- Drives a gripper's rod 10 mm each way and carries a closing spring.
- Datum: the face that meets the rod gland at full stroke; heights run away from the gland.
- Cylinder: 35 mm bore, 5 to 8 bar on either side. With the piston on the base cover, the bore widens from 11.2 mm on.
- Rod: 9.97 mm, its end at 6.4 mm, held by an M5 x 25 cap screw from the far side; 10 x 1.5 O-ring.
- Spring: 22 mm inside, up to 28.8 mm outside with swelling and tolerance, end at 16.2 mm, 199 to 323 N.
- Base cover: stops the piston at 18.1 mm, in a 31.5 mm recess with an R1.5 root, which opens at 13.2 mm.
- Bought rings: guide ring 35 x 31.9 x 4; four-lobed seal 31.47 x 1.78; magnet 34.5 x 31 x 3 for switches outside the cylinder.
- Millions of strokes at 0.5 m/s; 1,000 a year.

To keep the cylinder short, the spring goes inside the piston. A 29 mm ring pocket surrounds a 16 mm hub, with room for the spring to swell.

I turn it from 7075-T6 in two chuckings, mill the pocket and anodise it. The metal is 34.6 mm across, 0.2 mm clear of the bore, so only the guide ring and seal touch. The magnet sits on a 30.9 mm shoulder at the open end.

The pocket's floor is 1.6 mm thick and bends at each stroke. It therefore meets the hub with R1.5 and the skirt with R0.5.

The hub takes the stops at both ends. On the cover side it stands 0.3 mm beyond the floor, so the thin part never lands. A 0.8 mm chamfer clears the root of the cover's recess. The screw's head is sunk in a 5.3 mm counterbore.

The part in CadQuery (millimetres):

```python
"""Piston."""

import math
import cadquery as cq

LEAD = 0.3  # chamfer at mouths and edges
RING_GROOVE = {1.5: (1.2, 2), 1.78: (1.55, 2.2), 2: (1.7, 2.7)}  # seal's cord: depth and width of its groove
HEIGHT = 58
BORE, ROOF_Z = 35, 20.6
COVER_THICKNESS = 3.5
COVER_FLOOR = 1.3
SEAT_Z = HEIGHT - COVER_THICKNESS - 0.1  # the cover lies 0.1 below the housing's end
PLATE_RECESS = 1
PISTON_STROKE = 10
WEDGE_Z = PLATE_RECESS + 0.5 + PISTON_STROKE  # tip of the wedge on the rod's other end, with the jaws closed
WEDGE_HEIGHT = 6.5
ROD = 10
ROD_LENGTH = 26
GLAND_HEIGHT = 7
PISTON_Z = ROOF_Z + GLAND_HEIGHT + PISTON_STROKE
PISTON_LENGTH = SEAT_Z + COVER_FLOOR - PISTON_Z  # closed, it lies on the cover
ROD_SEAT_DEPTH = WEDGE_Z + WEDGE_HEIGHT + ROD_LENGTH - PISTON_Z
MAGNET_BORE = 31
MAGNET_LENGTH = 3
PISTON_D, PISTON_HUB_D, PISTON_SKIRT_D = BORE - 0.4, 16, MAGNET_BORE - 0.1  # only its rings touch the bore
RIM_TO, PISTON_RELIEF = 12, 0.3
SKIRT_CHAMFER = 0.8  # clears the root of the cover's recess
SPRING_POCKET_D, SPRING_SEAT = 29, 16.2  # with room for the spring to swell as it is pressed
HUB_ROOT_R, SKIRT_ROOT_R = 1.5, 0.5  # either side of the spring's seat, which bends at each stroke
PISTON_HOLE, PISTON_COUNTERBORE, PISTON_COUNTERBORE_DEPTH = 5.5, 9, 5.3
PISTON_SEAL, PISTON_SEAL_Z = (31.47, 1.78), 9.9  # four-lobed ring, AS568-026
GUIDE_ROOT, GUIDE_GROOVE, GUIDE_Z = BORE - 3.1, 4.15, 5.9  # ISO 10766 groove for a guide ring
HUB_SEAL, HUB_SEAL_Z = (ROD, 1.5), 2.5


def at(*corners):
    """Picks the round edges at these places, each a radius and a height."""
    return lambda e: e.geomType() == "CIRCLE" and any(
        math.dist((e.radius(), e.Center().z), c) < 0.01 for c in corners)


def ring_groove(d, seal, z):
    """The groove for a ring that seals on diameter d, centred at z."""
    return groove(d, *RING_GROOVE[seal[1]], z)


def groove(d, depth, width, z):
    return (cq.Workplane("XZ").moveTo(d / 2, z).rect(2 * depth, width)
            .revolve(360, (0, 0, 0), (0, 1, 0)))


hub, skirt, rim, back = PISTON_HUB_D / 2, PISTON_SKIRT_D / 2, PISTON_D / 2, PISTON_LENGTH - PISTON_RELIEF
corners = ((hub, 0), (SPRING_POCKET_D / 2, 0), (skirt, 0), (rim, MAGNET_LENGTH), (rim, RIM_TO))
piston = (
    cq.Workplane("XZ")
    .polyline([(0, 0), (hub, 0), (hub, SPRING_SEAT), (SPRING_POCKET_D / 2, SPRING_SEAT), (SPRING_POCKET_D / 2, 0),
               (skirt, 0), (skirt, MAGNET_LENGTH), (rim, MAGNET_LENGTH), (rim, RIM_TO), (skirt, RIM_TO),
               (skirt, back), (hub, back), (hub, PISTON_LENGTH), (0, PISTON_LENGTH)])
    .close()
    .revolve(360, (0, 0, 0), (0, 1, 0))
    .edges().filter(at(*corners)).chamfer(LEAD)
    .edges().filter(at((skirt, back))).chamfer(SKIRT_CHAMFER)
    .edges().filter(at((hub, SPRING_SEAT))).fillet(HUB_ROOT_R)
    .edges().filter(at((SPRING_POCKET_D / 2, SPRING_SEAT))).fillet(SKIRT_ROOT_R)
    .cut(groove(BORE, (BORE - GUIDE_ROOT) / 2, GUIDE_GROOVE, GUIDE_Z))
    .cut(ring_groove(BORE, PISTON_SEAL, PISTON_SEAL_Z))
)
piston = (
    piston
    .copyWorkplane(cq.Workplane("XY"))
    .circle(ROD / 2).cutBlind(ROD_SEAT_DEPTH)
    .cut(ring_groove(ROD, HUB_SEAL, HUB_SEAL_Z))
    .copyWorkplane(cq.Workplane("XY", origin=(0, 0, PISTON_LENGTH)))
    .cboreHole(PISTON_HOLE, PISTON_COUNTERBORE, PISTON_COUNTERBORE_DEPTH)
    .edges().filter(at((ROD / 2, 0), (PISTON_COUNTERBORE / 2, PISTON_LENGTH))).chamfer(LEAD)
)

result = piston
```
